One side of a carton clamp stands still, and this finger is that side: it takes a 400 N grip and half the weight of a 15 kg carton. It hangs under two blocks, each 35 mm long in the gripping direction and 32 mm wide, centred 58 mm either side of the clamp's middle, with M4 threads at ±11 mm both ways from their centres. When the clamp closes, the moving side's carriages stop 25 mm short of these blocks, to leave room for a person's finger, so nothing fixed under the blocks may reach further inward than they do. Two pad plates, 180 x 48 mm, with M4 threads at ±65 mm across and ±14 mm up and down, rest against it with their backs 31 mm outward of the blocks' centres; they normally sit 72 and 184 mm below the blocks but must move up for other cartons, and suction cups working 54 mm outward of the blocks' centres must stay the outermost thing. Sixty fingers are made a year.

If the lower pad takes the whole 400 N, the bend sees 400 x 0.168 = 67 Nm. Across 180 mm of 6.35 mm sheet that is about 56 MPa, well within what 5052-H32 bears. The outer face then lies 37.5 mm from the blocks' centres, 16 mm inside the cups' working plane.

So the finger is one bent angle: a leg 208 mm long, down to the lower pad's edge, and a 55 mm flange under the blocks, with a 10 mm inside radius. Eight 4.5 mm holes in the flange match the blocks' threads.

Seven rows of countersunk holes, 28 mm apart, let each pad plate use any two neighbouring rows, and the screw heads stay below the outer face that slides past other cartons. A slot 74 mm wide forks the leg from 62 mm down and takes out about 0.17 kg. At the screw row 86 mm down, slot and countersinks leave about 92 mm of width for 400 x 0.098 = 39 Nm, or 63 MPa, the highest in the leg. The sheet is laser-cut and bent, then the holes are drilled in a jig. Left square, the fork's four lower corners and the two at the flange's free end could cut a hand on a collaborative arm, or tear a carton that they slide past. So they have a 3 mm radius, and every laser-cut edge is broken by 0.5 mm.

CAD program (CadQuery, mm):

```python
"""Fixed finger. x = 0 is the leg's outer face, 37.5 mm outward of the blocks' centres, and x runs outward; y = 0 is the clamp's middle, and z = 0 the blocks' underside."""

import cadquery as cq

CLEAR = 4.5  # for M4
SUNK = 0.3  # a countersunk head lies so far under its face
FINGER = 6.35
CORNER, BREAK = 3, 0.5  # the radius of the finger's free corners, and the chamfer on its laser-cut edges: they pass hands and cartons
CLAMP_LEFT = -151
GUIDE_RAIL_Y = 58
JAW_FIXED, JAW_WIDTH, JAW_DROP, JAW_FLANGE = -171, 180, 208, 55
JAW_SLOT, JAW_ARCH, JAW_BEND = 74, 62, 10
JAW_ROWS, JAW_ROW_Y = [30 + 28 * k for k in range(7)], 65
JAW_BLOCK_LENGTH, JAW_BLOCK_BELOW = 35, 22

X_FIXED = CLAMP_LEFT + JAW_BLOCK_LENGTH / 2

# The bent sheet
finger = (
    cq.Workplane("XZ", origin=(0, JAW_WIDTH / 2, 0))
    .polyline([
        (0, -JAW_DROP), (0, 0), (-JAW_FLANGE, 0),
        (-JAW_FLANGE, -FINGER), (-FINGER, -FINGER), (-FINGER, -JAW_DROP),
    ])
    .close()
    .extrude(JAW_WIDTH)
    .edges(cq.selectors.NearestToPointSelector((-FINGER, 0, -FINGER)))
    .fillet(JAW_BEND)
    .edges(cq.selectors.NearestToPointSelector((0, 0, 0)))
    .fillet(JAW_BEND + FINGER)
)

# The slot that makes it a fork
slot = (
    cq.Workplane("YZ")
    .center(0, -JAW_ARCH - JAW_DROP / 2)
    .slot2D(JAW_DROP, JAW_SLOT, 90)
    .extrude(-FINGER)
)
finger = finger.cut(slot)

# The fork's lower corners and those of the flange's free end; then every edge but those through the sheet's thickness and along the bend
finger = finger.edges("(|X and <Z) or (|Z and <X)").fillet(CORNER)
finger = (
    finger.edges()
    .filter(lambda e: all(abs(e.Length() - size) > 0.01 for size in (FINGER, JAW_WIDTH)))
    .chamfer(BREAK)
)

# Mounting holes in the flange
mount = [
    (JAW_FIXED - X_FIXED + x, side * GUIDE_RAIL_Y + y)
    for side in (-1, 1)
    for x in (-JAW_BLOCK_BELOW / 2, JAW_BLOCK_BELOW / 2)
    for y in (-JAW_BLOCK_BELOW / 2, JAW_BLOCK_BELOW / 2)
]
finger = finger.copyWorkplane(cq.Workplane("XY")).pushPoints(mount).hole(CLEAR)

# Countersunk holes for the pads
pads = [(side * JAW_ROW_Y, -z) for z in JAW_ROWS for side in (-1, 1)]
finger = (
    finger.copyWorkplane(cq.Workplane("YZ"))
    .pushPoints(pads)
    .cskHole(CLEAR, 2.24 * 4 + 2 * SUNK, 90)
)

result = finger
```
